A servo tilts a pair of cameras on a cradle. This part carries the torque from the servo's horn to the cradle's cheek and keeps the two in line. The horn's face is the datum.

- Horn: 20.5 mm in diameter, with a centring boss of 7.96 mm that stands 2 mm proud, and four M2 threads on a 16 mm circle.
- Cheek: its face lies 6 mm from the horn. It is 4 mm thick, with a reamed 10 mm hole on the axis and four clearance holes on the same 16 mm circle.
- Between them the part turns in a fixed 22 mm hole.
- Torque: 0.7 N m in use, 4.1 N m if the servo stalls.
- It works indoors; 50 are made a year.

A plain turned disc fills the 6 mm between horn and cheek. At 21 mm in diameter it covers the horn and leaves 0.5 mm all round in the fixed hole.

An 8 mm bore sits on the horn's boss. On the other face a pilot of 9.96 mm, 1.5 mm long, enters the cheek's reamed hole. These two fits set the cradle on the servo's axis, so the screws don't have to.

Four 2.4 mm holes on the 16 mm circle let long M2 screws clamp cheek, hub and horn together. At stall each would see 4.1 / 0.008 / 4 = 128 N across it if friction gave nothing. The holes keep 1.3 mm of metal to the rim.

I turn it from 6061, drill it and powder-coat it, with both fits and the end faces masked.

The model, in FreeCAD:

```python
"""Tilt hub."""

import FreeCAD as App
import Part
from FreeCAD import Vector

CLEARANCE = {2: 2.4, 2.5: 2.9, 3: 3.4, 4: 4.5, 5: 5.5, 6: 6.6}
SLIP = 0.04  # a sliding seat or a spigot under its nominal size
HORN_T = 3
HORN_BOSS = 8
HORN_SCREWS = [(8, 0), (0, 8), (-8, 0), (0, -8)]
YOKE_HALF = 58
HOUSING_FLOOR = 2
CRADLE_HALF = 51
TILT_PILOT = 10
TILT_PILOT_L = 1.5
TILT_HUB_D, TILT_HUB_L = 21, YOKE_HALF + HOUSING_FLOOR - HORN_T - CRADLE_HALF


def holes(shape, points, d, depth):
    return shape.cut([Part.makeCylinder(d / 2, depth, Vector(x, y, 0)) for x, y in points])


def turned(profile):
    """A body of revolution about z from (diameter, z) corners."""
    points = [Vector(d / 2, 0, z) for d, z in profile]
    face = Part.Face(Part.makePolygon(points + points[:1]))
    return face.revolve(Vector(0, 0, 0), Vector(0, 0, 1), 360)


SMALL_LEAD_IN = 0.3
TILT_HUB_PROFILE = [
    (TILT_HUB_D, 0), (TILT_HUB_D, TILT_HUB_L), (TILT_PILOT - SLIP, TILT_HUB_L), (TILT_PILOT - SLIP, TILT_HUB_L + TILT_PILOT_L - SMALL_LEAD_IN),
    (TILT_PILOT - 2 * SMALL_LEAD_IN, TILT_HUB_L + TILT_PILOT_L),
]

hub = turned([(HORN_BOSS, 0), *TILT_HUB_PROFILE, (HORN_BOSS, TILT_HUB_L + TILT_PILOT_L)])
hub = holes(hub, HORN_SCREWS, CLEARANCE[2], TILT_HUB_L)

result = hub
Part.show(result)
```
